This is the upper half of a hand-held control with a touch screen. Origin: the head end, on the middle line, at the level of the face; x runs to the tail, z up.

- The base shell meets it at z = -11. The outline is 160 mm long and 88 mm wide, narrowing to 54 mm between x = 122 and 138. The base has a lip 2.5 mm high, 1.2 mm inside the outline.
- Four M3 x 8 screws come up from the base at (10, ±32) and (143, ±15), with their heads seated at z = -15.
- The display module is 106 x 68 x 5.5 mm, with a visible area of 95 x 54 mm, centred at x = 68.5. It goes in from behind and is glued to the inside of the face.
- A cable enters at the head, at y = 13, z = -19, with a 7 mm square neck in an open notch of the base. Your part closes the notch.

It is held in one hand, sometimes dropped, and wiped with disinfectant. 150 a year.

A screen frame with posts, ribs and a tongue is easy to print and would need a costly tool to mould, so at 150 a year it is PA12 powder printing. Walls are 2.2 mm.

The window is 95 x 54 mm at the glass and flares outward at 20 degrees, so a finger reaches the edge of the picture. Two ribs, 3 mm deep, hold the module sideways with 0.25 mm of play on each side.

Four 8 mm posts come down to the joint, each with a 4 mm hole, 6 mm deep, for a threaded insert. The screws reach 4 mm past the joint, so a 4 mm insert is fully used. Inside the joint the wall is recessed for the base's lip.

A tongue 6.75 mm wide hangs below the joint at the head and shuts the cable's notch down to the neck. Six shallow grooves in each flank, 0.6 mm deep, give the fingers a hold. They end at z = -7.5, 1 mm above the lip's recess, and leave 1.6 mm of the wall. Beside the recess the wall is only 0.98 mm thick, and grooves that ran on down across it would leave 0.38 mm: too thin to print soundly or to stand a drop. The outer edges are rounded.

The model, in build123d:

```python
"""Pendant top."""

import functools
import math
from build123d import *

INSERT_D = 4
INSERT_HOLE = 6
BOSS_D = 8
WALL = 2.5
SEAM_GAP, LIP_H, LIP_PLAY = 0.6, 2.5, 0.25
RIB_T = 2
RELIEF_NECK = 7
PENDANT_TILT = 6
PENDANT_L, PENDANT_H, PENDANT_BELLY, PENDANT_SEAM, PENDANT_WALL, PENDANT_EDGE_R = 160, 36, 22, -11, 2.2, 5
PENDANT_HALF, SHOULDER_X, WAIST_X, TAIL_HALF, SHOULDER_R, WAIST_R = 44, 122, 138, 27, 25, 12
HUMP_X, BELLY_X = 40, 66
SCREEN_X, SCREEN, DISPLAY = 68.5, (95, 54), (106, 68, 5.5)  # 4.3 inch
PENDANT_SCREWS = [(10, 32), (10, -32), (143, 15), (143, -15)]
PENDANT_CABLE = (13, -19)
GROOVE_X, GROOVE_PITCH, GROOVES, GROOVE_D, GROOVE_DEPTH = 67, 14, 6, 2, 0.6


def rounded(points):
    """A polygon whose corners (x, y, radius) are rounded."""
    with BuildSketch() as shape:
        Polygon(*[p[:2] for p in points], align=None)
        for x, y, *radius in points:
            if radius:
                fillet(shape.vertices().sort_by_distance((x, y, 0))[0], radius[0])
    face = shape.face()
    return face if face.normal_at().Z > 0 else -face


def slab(z0, z1):
    """All that lies between two heights."""
    return Solid.make_box(600, 600, z1 - z0, Plane((-300, -300, z0)))


def cable_notch(y, z, top, play):
    """What lies above the level z in a wall at x = 0, as wide as the strain relief's neck: the notch of one shell, and the tongue of the other."""
    return Solid.make_box(3 * WALL, RELIEF_NECK + play, top - z, Plane((-WALL, y - (RELIEF_NECK + play) / 2, z)))


LOW = (Align.CENTER, Align.CENTER, Align.MIN)
HIGH = (Align.CENTER, Align.CENTER, Align.MAX)


@functools.cache
def pendant_body(inset):
    """It lies on the hump under its head and on its tail, so that the screen leans toward the user."""
    rise = math.tan(math.radians(PENDANT_TILT))
    side = rounded([(0, -PENDANT_H, 8), (HUMP_X, HUMP_X * rise - PENDANT_H, 25), (BELLY_X, -PENDANT_BELLY, 40), ((PENDANT_H - PENDANT_BELLY) / rise, -PENDANT_BELLY, 60),
                    (PENDANT_L, PENDANT_L * rise - PENDANT_H, 7), (PENDANT_L, 0, 7), (9, 0, 12), (0, -9, 12)])
    flank = [(-10, PENDANT_HALF), (SHOULDER_X, PENDANT_HALF, SHOULDER_R), (WAIST_X, TAIL_HALF, WAIST_R), (PENDANT_L + 10, TAIL_HALF)]
    plan = rounded([(x, -y, *radius) for x, y, *radius in flank] + flank[::-1])
    if inset:
        side, plan = (Face(face.outer_wire().offset_2d(-inset)) for face in (side, plan))
    with BuildPart() as body:
        extrude(Plane.XZ * side, 2 * PENDANT_HALF, both=True)
        extrude(plan, 2 * PENDANT_H, both=True, mode=Mode.INTERSECT)
        fillet([edge for edge in body.edges() if abs(edge.center().Y) > 1 and not (edge.geom_type == GeomType.LINE and abs((edge % 0.5).Z) > 0.99
                                                                                    and 1 + inset < edge.center().X < PENDANT_L - 1 - inset)], PENDANT_EDGE_R - inset)
    return body.part


def pendant_posts(places, diameter, z0, z1):
    """Posts that end inside the pendant's wall."""
    return [pendant_body(PENDANT_WALL / 2) & Solid.make_cylinder(diameter / 2, z1 - z0, Plane((x, y, z0))) for x, y in places]


def finger_grooves():
    with BuildSketch() as grooves:
        with Locations((GROOVE_X, 0)):
            with GridLocations(GROOVE_PITCH, 2 * (PENDANT_HALF - GROOVE_DEPTH) + GROOVE_D, GROOVES, 2):
                Circle(GROOVE_D / 2)
    return grooves.sketch


with BuildPart() as shell:
    add(pendant_body(0) & slab(PENDANT_SEAM + SEAM_GAP / 2, 1))
    add(pendant_body(PENDANT_WALL / 2 - LIP_PLAY / 2) & slab(PENDANT_SEAM, PENDANT_SEAM + LIP_H), mode=Mode.SUBTRACT)
    add(pendant_body(0) & cable_notch(PENDANT_CABLE[0], PENDANT_CABLE[1] + RELIEF_NECK / 2, PENDANT_SEAM + LIP_H, -LIP_PLAY))
    add(pendant_body(PENDANT_WALL), mode=Mode.SUBTRACT)
    add(pendant_posts(PENDANT_SCREWS, BOSS_D, PENDANT_SEAM, 0))
    with Locations(*[(x, y, PENDANT_SEAM) for x, y in PENDANT_SCREWS]):
        Cylinder(INSERT_D / 2, INSERT_HOLE, align=LOW, mode=Mode.SUBTRACT)
    with Locations((SCREEN_X, 0, -PENDANT_WALL)):
        with GridLocations(0, DISPLAY[1] + RIB_T + 2 * LIP_PLAY, 1, 2):  # these locate the display
            Box(DISPLAY[0] * 0.8, RIB_T, 3, align=HIGH)
    with BuildSketch(Plane.XY.offset(-PENDANT_WALL)):
        with Locations((SCREEN_X, 0)):
            Rectangle(*SCREEN)
    extrude(amount=PENDANT_WALL, taper=-20, mode=Mode.SUBTRACT)
    extrude(finger_grooves(), PENDANT_SEAM + LIP_H + 1, mode=Mode.SUBTRACT)  # they end above the lip's recess, where the wall is thin

result = shell.part
```
